- Drives the hollow input shaft of a robot's shoulder reducer from a motor beside it, at the motor's speed.
- Datum: the shaft's upper end face, z = 0. The shaft is 40 mm outside and 29 mm inside, with four M3 threads, 9 deep, on a 35 mm circle.
- Belt: HTD 5M, 9 mm wide, running from z = -1 to z = 8. The motor's pulley has 30 teeth and guides the belt on both sides.
- A fixed 25 mm cable pipe passes through the middle and must never be touched.
- A fixed plate lies at z = -5.5.
- Torque peaks at about 2.3 N m, the reducer's losses included; speed reaches 5,590 rpm.
- Dry, clean space inside a housing. 200 a year.

Equal speed fixes 30 teeth, which gives a rim of 46.61 mm. I turn it from 6061-T6, with pilot and rim in one chucking so that the belt runs true at 5,590 rpm. The round-bottomed grooves are then milled.

A 40 mm recess, 2 mm deep, centres it over the shaft's end. The groove bottoms lie at 21.15 mm radius, leaving 1.1 mm of wall round that recess, less its 0.5 mm lead-in. The remaining 9 mm of height takes four M3 x 16 screws, which reach 7 mm into the shaft. At a 17.5 mm radius they share 2,300 / 17.5 = 131 N.

The 29 mm bore leaves 2 mm all round the cable pipe. The face is 11 mm wide, 1 mm more than the belt on each side. It has no flanges, since the motor's pulley already guides the belt.

The part in build123d (millimetres):

```python
"""Input pulley. Here z = 0 is its lower face, which lies 2 mm below the shaft's upper end face."""

import math
from collections import namedtuple
from functools import cache
from build123d import *

BEAM_H, BEAM_WALL = 63, 7
ARM2_Z, ARM1_Z, PLATE_Z = 95, 358, 499
PLATE_T = 15
ARM2_TOP = ARM2_Z + BEAM_H
ARM1_FLOOR = ARM1_Z + BEAM_WALL
BASE_FLOOR = PLATE_Z + PLATE_T
LEAD_IN = 0.5
PITCH = {2.5: 0.45, 3: 0.5, 4: 0.7, 5: 0.8}
CLEAR = {2.5: 2.9, 3: 3.4, 4: 4.5, 5: 5.5}
Holes = namedtuple("Holes", "name at d z depth kind", defaults=("plain",))  # depth runs up from z if positive; kind: plain, flat, ream, tap, blind ream or blind tap


def ring(pcd, count, start=0, x=0):
    turns = [math.radians(start + 360 * k / count) for k in range(count)]
    return [(x + pcd / 2 * math.cos(t), pcd / 2 * math.sin(t)) for t in turns]


Profile = namedtuple("Profile", "pitch under depth groove_r tip_r back")  # under: a pulley's diameter below its pitch circle's; back: the belt's thickness behind its teeth
HTD_5M = Profile(5, 1.14, 2.16, 1.6, 0.48, 1.7)
FACE = 11
Wheel = namedtuple("Wheel", "profile teeth face")
MAIN_WHEEL = Wheel(HTD_5M, 30, FACE)
INPUT_RECESS = 2
POST_H = 22
MOTOR_PLATE = (62, 82, 6)
MOTOR_PLATE_T = MOTOR_PLATE[2]
MOTOR_LIFT = POST_H + MOTOR_PLATE_T
TEETH_DROPS = (24.5, 24.5, 29.5)  # from the flange of the J1, J2 and J3 motors to the lower end of their pulleys' teeth
J1_MOTOR_Z = BASE_FLOOR + MOTOR_LIFT
J2_MOTOR_Z = ARM1_FLOOR + MOTOR_LIFT
J3_MOTOR_Z = ARM2_TOP + MOTOR_PLATE_T
J1_TEETH_Z, J2_TEETH_Z, J3_TEETH_Z = (z - drop for z, drop in zip((J1_MOTOR_Z, J2_MOTOR_Z, J3_MOTOR_Z), TEETH_DROPS))


def pulley_r(wheel):
    return round(wheel.teeth * wheel.profile.pitch / math.pi - wheel.profile.under, 2) / 2


Reducer = namedtuple("Reducer", "d ring_h split out_d height gear_d bore pcd out_pcd screw ratio top journal seat hub inputs input_screw")
J1_FACE = 493
SIZE25 = Reducer(110, 24, 89, 85, 35, 62, 29, 102, 77, 4, 80, J1_TEETH_Z + INPUT_RECESS - J1_FACE, 40, 52, 60, ring(35, 4, 45), 3)  # its input runs in bearings 6808
BOTTOM, TOP = (Align.CENTER, Align.CENTER, Align.MIN), (Align.CENTER, Align.CENTER, Align.MAX)


def chamfered(points):
    """A half section of (radius, height) corners; a third number breaks that corner."""
    out = []
    for k, (r, z, *size) in enumerate(points):
        if not size:
            out.append((r, z))
            continue
        for other in (points[k - 1], points[(k + 1) % len(points)]):
            run = math.hypot(other[0] - r, other[1] - z)
            out.append((r + (other[0] - r) * size[0] / run, z + (other[1] - z) * size[0] / run))
    return out


def half_section(points):
    with BuildSketch(Plane.XZ) as section:
        with BuildLine():
            Polyline(*chamfered(points), close=True)
        make_face()
    return section.sketch


def cut_holes(*groups):
    """Threads are plain at their major diameter; a blind one is drilled three pitches further."""
    for group in groups:
        steps = [(group.d, abs(group.depth))]
        if group.kind == "blind tap":
            steps.append((group.d - PITCH[group.d], abs(group.depth) + 3 * PITCH[group.d]))
        if group.kind == "blind ream":
            steps.append((round(group.d - 0.2, 1), abs(group.depth) + 0.6))
        with Locations(*[(x, y, group.z) for x, y in group.at]):
            for d, depth in steps:
                Cylinder(d / 2, depth, align=BOTTOM if group.depth > 0 else TOP, mode=Mode.SUBTRACT)


def groove_points(wheel):
    """Half of a groove that lies on +x: where it leaves the rim, where the rounded tip meets the round bottom, and the bottom's centre."""
    form, r = wheel.profile, pulley_r(wheel)
    centre, tip = r - form.depth + form.groove_r, r - form.tip_r
    turn = math.acos((centre**2 + tip**2 - (form.groove_r + form.tip_r) ** 2) / (2 * centre * tip))
    ray, middle = Vector(math.cos(turn), math.sin(turn)), Vector(centre, 0)
    return ray * r, middle + (ray * tip - middle).normalized() * form.groove_r, middle


def groove_wall(wheel):
    rim, flank, middle = groove_points(wheel)
    low_rim, low_flank = (Vector(p.X, -p.Y) for p in (rim, flank))
    with BuildLine() as wall:
        RadiusArc(rim, flank, wheel.profile.tip_r)
        ThreePointArc(flank, middle - Vector(wheel.profile.groove_r, 0), low_flank)
        RadiusArc(low_flank, low_rim, wheel.profile.tip_r)
    return wall.line


def tooth_gaps(wheel):
    """The grooves of a pulley; a tooth lies on +x."""
    rim = groove_points(wheel)[0]
    with BuildSketch() as gap:
        with BuildLine():
            add(groove_wall(wheel))
            Polyline(rim, (rim.X + 1, rim.Y), (rim.X + 1, -rim.Y), (rim.X, -rim.Y))
        make_face()
    return [Rot(0, 0, 360 * (k + 0.5) / wheel.teeth) * gap.face() for k in range(wheel.teeth)]


def bolted_section(wheel, bore, pilot, recess, under):
    """A pulley that is bolted to the end of a shaft or nut, whose pilot enters it from under or from above."""
    tip, face = pulley_r(wheel), wheel.face
    points = [(pilot / 2, 0, LEAD_IN), (tip, 0), (tip, face), (bore / 2, face, LEAD_IN), (bore / 2, recess), (pilot / 2, recess)]
    return points if under else [(r, face - z, *c) for r, z, *c in reversed(points)]


def input_pulley_section(size):
    return bolted_section(MAIN_WHEEL, size.bore, size.journal, INPUT_RECESS, True)


def input_pulley_holes(size):
    return Holes("wave generator screws", size.inputs, CLEAR[size.input_screw], FACE, INPUT_RECESS - FACE)


@cache
def pulley(section, wheel):
    with BuildPart() as blank:
        revolve(half_section(section), Axis.Z)
        extrude(tooth_gaps(wheel), wheel.face, dir=(0, 0, 1), mode=Mode.SUBTRACT)
    return blank.part


def bolted_pulley(section, wheel, *holes):
    with BuildPart() as piece:
        add(pulley(tuple(section), wheel))
        cut_holes(*holes)
    return piece.part


result = bolted_pulley(input_pulley_section(SIZE25), MAIN_WHEEL, input_pulley_holes(SIZE25))
```
